Drivers climb through a hatch onto a landing, a 6 mm aluminium plate. The plate needs support between two girders. One piece a year.

Zero is where the hatch girder's front face, the keel's outboard face and the underside of the plate meet.
- The second girder's face is 595 mm forward, parallel to the first.
- Both girders are 10 mm aluminium plate. Only their top 35 mm is solid; windows follow below.
- The hand rail's two feet, 30 mm tube, stand on the plate 550 mm outboard, at 35 and 515 mm forward.
- The plate's outer edge is welded to a ring about 300 mm further out.

A climber may put 1,500 N on one foot anywhere. Girders, plate and ring are aluminium, welded and painted as one cabin that moves, so keep the mass down.

This is a short beam under a thin plate, loaded by one foot at mid-span. It is a solid 20 × 30 mm bar of 6061-T6, set on edge, sawn square to 595 mm and welded between the girders.

It lies 550 mm outboard, so both feet of the hand rail stand over it and not over unsupported plate.

The height comes from the girders. Only their top 35 mm is solid, and 30 mm leaves 5 mm below for the weld.

With free ends, 1,500 N × 595 / 4 gives 223 N m. On a section modulus of 3,000 mm³ that is 74 MPa, and the bar sags 2.1 mm. Laid flat, the same bar would have 2,000 mm³ and reach 112 MPa. The welded ends lower the true figure at mid-span. The bar weighs about 1 kg and is painted with the cabin.

The model, in OpenSCAD:

```openscad
// Landing bar, drawn forward along x from the hatch girder's face, z up, with its section centred on the x axis.
//
// This origin lies 550 outboard of the brief's zero and 15 below it.
// HATCH_X, GIRDER_X, LANDING_Y and CHINE_Z count from the cabin's own zero.

$fn = 96;

PLATE = 10;
GIRDER_X = 645;
HATCH_X = 40;
LANDING_FLAT = [20, 30];  // w, h
LANDING_BAR = (GIRDER_X - PLATE / 2) - (HATCH_X + PLATE / 2);  // length

// A length of stock along x.
module sawn(section, length) {
    translate([0, -section[0] / 2, -section[1] / 2])
        cube([length, section[0], section[1]]);
}

sawn(LANDING_FLAT, LANDING_BAR);
```
